A servo's three-wire lead leaves through a notch in an aluminium end wall, and needs protection there from pulls and sharp bends.

1. Lead: three wires of 1.2 mm side by side, joined by webs, 3.6 mm wide in all.
2. Wall: 1.1 mm thick. The notch is 5.1 mm wide, and its top lies 1.25 mm above the lead's axis. It is open below, where a cover closes it 1.3 mm under that axis.
3. A pull of 20 N on the lead may not reach the solder joints.
4. Dust should not enter beside the lead. Oil mist and vibration are present.
5. Outside, stay within 7.5 mm of the wall. Inside, the first 3 mm from the wall's outer face are free.
6. It goes in from below with the lead already soldered. 20,000 a year.

TPU is soft enough to bend with the lead and bonds to its insulation when injection moulded over it. The pull then passes from the wires into the moulding, with no knot or clip.

Two flanges, 7.4 × 4.4 mm, straddle the wall. The inner one is 1 mm thick and takes the pull: 20 N over about 15 mm of edge is 1.3 MPa in shear. Between them the body is 5.4 × 2.8 mm, larger than the closed notch by 0.3 mm in width and 0.25 mm in height. It is squeezed on all sides, which keeps dust out and stops it rattling.

Outside, a sleeve runs to 6.5 mm from the wall and tapers from 5.8 to 5.2 mm in width, so that the bend is spread over a length and not concentrated at the metal edge. The outer flange tapers by 12°.

The part in FreeCAD (millimetres):

```python
"""Strain relief. Moulded onto the lead and fused to its insulation, so that the inner flange takes a pull. The lead runs along x; the case's outer face lies on x = 0."""

import math

import FreeCAD as App
import Part
from FreeCAD import Vector

WALL = 1.1
WIRE_D = 1.2
RELIEF_L = 6.5
RELIEF_W = 5.4
RELIEF_H = 2.8
RELIEF_FLANGE_W = 7.4
RELIEF_FLANGE_H = 4.4
RELIEF_FLANGE_T = 1.3


def rounded_rectangle(x, width, height, radius):
    """Wire across the lead at x, width along y and height along z."""
    y, z = width / 2, height / 2
    yc, zc = y - radius, z - radius
    d = radius * math.sqrt(0.5)

    def line(a, b):
        return Part.LineSegment(Vector(x, *a), Vector(x, *b)).toShape()

    def arc(a, b, c):
        return Part.Arc(Vector(x, *a), Vector(x, *b), Vector(x, *c)).toShape()

    return Part.Wire([
        line((-yc, -z), (yc, -z)),
        arc((yc, -z), (yc + d, -zc - d), (y, -zc)),
        line((y, -zc), (y, zc)),
        arc((y, zc), (yc + d, zc + d), (yc, z)),
        line((yc, z), (-yc, z)),
        arc((-yc, z), (-yc - d, zc + d), (-y, zc)),
        line((-y, zc), (-y, -zc)),
        arc((-y, -zc), (-yc - d, -zc - d), (-yc, -z)),
    ])


def lead_section():
    """Three wires joined by webs."""
    r = WIRE_D / 2
    z = 0.3 * WIRE_D
    y1 = math.sqrt(r**2 - z**2)  # web meets the middle wire
    y2 = WIRE_D - y1  # web meets the outer wire
    end = WIRE_D + r

    def line(a, b):
        return Part.LineSegment(Vector(0, *a), Vector(0, *b)).toShape()

    def arc(a, b, c):
        return Part.Arc(Vector(0, *a), Vector(0, *b), Vector(0, *c)).toShape()

    return Part.Face(Part.Wire([
        arc((-y1, -z), (0, -r), (y1, -z)),
        line((y1, -z), (y2, -z)),
        arc((y2, -z), (end, 0), (y2, z)),
        line((y2, z), (y1, z)),
        arc((y1, z), (0, r), (-y1, z)),
        line((-y1, z), (-y2, z)),
        arc((-y2, z), (-end, 0), (-y2, -z)),
        line((-y2, -z), (-y1, -z)),
    ]))


neck = Part.Face(rounded_rectangle(-WALL, RELIEF_W, RELIEF_H, 0.3)).extrude(
    Vector(WALL + RELIEF_FLANGE_T, 0, 0)
)

sleeve = Part.makeLoft([
    rounded_rectangle(RELIEF_FLANGE_T, RELIEF_W + 0.4, RELIEF_H + 0.3, 0.8),
    rounded_rectangle(RELIEF_L, RELIEF_W - 0.2, RELIEF_H - 0.1, 0.8),
], True, False)

inset = RELIEF_FLANGE_T * math.tan(math.radians(12))
outer_flange = Part.makeLoft([
    rounded_rectangle(0, RELIEF_FLANGE_W, RELIEF_FLANGE_H, 0.8),
    rounded_rectangle(
        RELIEF_FLANGE_T,
        RELIEF_FLANGE_W - 2 * inset,
        RELIEF_FLANGE_H - 2 * inset,
        0.8 - inset,
    ),
], True, True)

inner_flange = Part.Face(
    rounded_rectangle(-WALL, RELIEF_FLANGE_W, RELIEF_FLANGE_H, 0.8)
).extrude(Vector(-1, 0, 0))

relief = neck.multiFuse([outer_flange, sleeve, inner_flange]).removeSplitter()

lead = lead_section().translated(Vector(-RELIEF_L, 0, 0)).extrude(
    Vector(2 * RELIEF_L, 0, 0)
)
relief = relief.cut(lead).removeSplitter()

result = relief
Part.show(result)
```
